Our tea robot leans forward over a table, so its base must keep it from tipping. Design the plate under its cabinet.

Datum: the column's axis, X to the right, Y to the rear, in mm. The cabinet is welded on top, x ±525, y -140 to 280. M12 levelling feet go in at x ±640, y -230 and 255. Two control boxes take M6 screws at x ±100 and ±410, y -87.5 and 227.5. M6 earth screws go at (0, 150), (±25, 150) and (±25, -60). Pendant cords lie on the plate out to x ±600 and y -328. The table's plinth begins at y -350, at the same height.

The loaded robot weighs 240 kg; stretched arms add 240 N m forwards. One front foot may carry 860 N. Weight low down is welcome. Fifty a year.

A frame of tube would be lighter, but here weight helps. A flat plate of S235, 1,380 x 640 x 8 mm, puts 55 kg at floor level and needs only laser cutting and tapping.

Its front edge is at y -340, 10 mm from the plinth, and its rear edge at 300. The sides reach x ±690, 50 mm beyond the feet. This also gives the cords a place to lie. The front feet resist tipping with 240 x 9.81 x 0.23 = 540 N m against 240.

The thickness follows from the front corners, which stick out past the cabinet's frame. A foot stands about 148 mm from the nearest upright. Spread over twice that width, 860 x 148 / (296 x 8² / 6) = 40 MPa, well inside S235.

Eight millimetres also hold the M12 and M6 threads directly, so no nuts are welded on. The corners are rounded to 20 mm for people's feet.

CAD program (CadQuery, mm):

```python
"""Floor plate."""

import cadquery as cq

CABINET_FRONT = -140
CABINET_BACK = 280
CABINET_Y = (CABINET_FRONT + CABINET_BACK) / 2
FLOOR_W = 1380
FLOOR_FRONT = -340
FLOOR_BACK = 300
FLOOR_T = 8
FEET_X, FEET_Y = FLOOR_W / 2 - 50, (-230, 255)
BOX_W = 370
BOX_D = 265
BOX_X = 255
BOX_FOOT = 25
EARTH_PITCH = 25
EARTH_FRONT = -60
EARTH_REAR = 150

BOX_SCREWS = [(x * (BOX_W / 2 - 30), y * (BOX_D / 2 + BOX_FOOT)) for x in (1, -1) for y in (1, -1)]
# Diameter and spots of the tapped holes
FLOOR_HOLES = {"feet": (12, [(way * FEET_X, y) for way in (1, -1) for y in FEET_Y]),
               "boxes": (6, [(x + way * BOX_X, y + CABINET_Y) for way in (-1, 1) for x, y in BOX_SCREWS]),
               "earth": (6, [(0, EARTH_REAR), *((way * EARTH_PITCH, y) for way in (-1, 1) for y in (EARTH_FRONT, EARTH_REAR))])}

result = (
    cq.Workplane("XY")
    .moveTo(0, (FLOOR_FRONT + FLOOR_BACK) / 2)
    .rect(FLOOR_W, FLOOR_BACK - FLOOR_FRONT)
    .extrude(FLOOR_T)
    .edges("|Z")
    .fillet(20)
)

for d, spots in FLOOR_HOLES.values():
    result = result.faces(">Z").workplane(origin=(0, 0, FLOOR_T)).pushPoints(spots).hole(d)
```
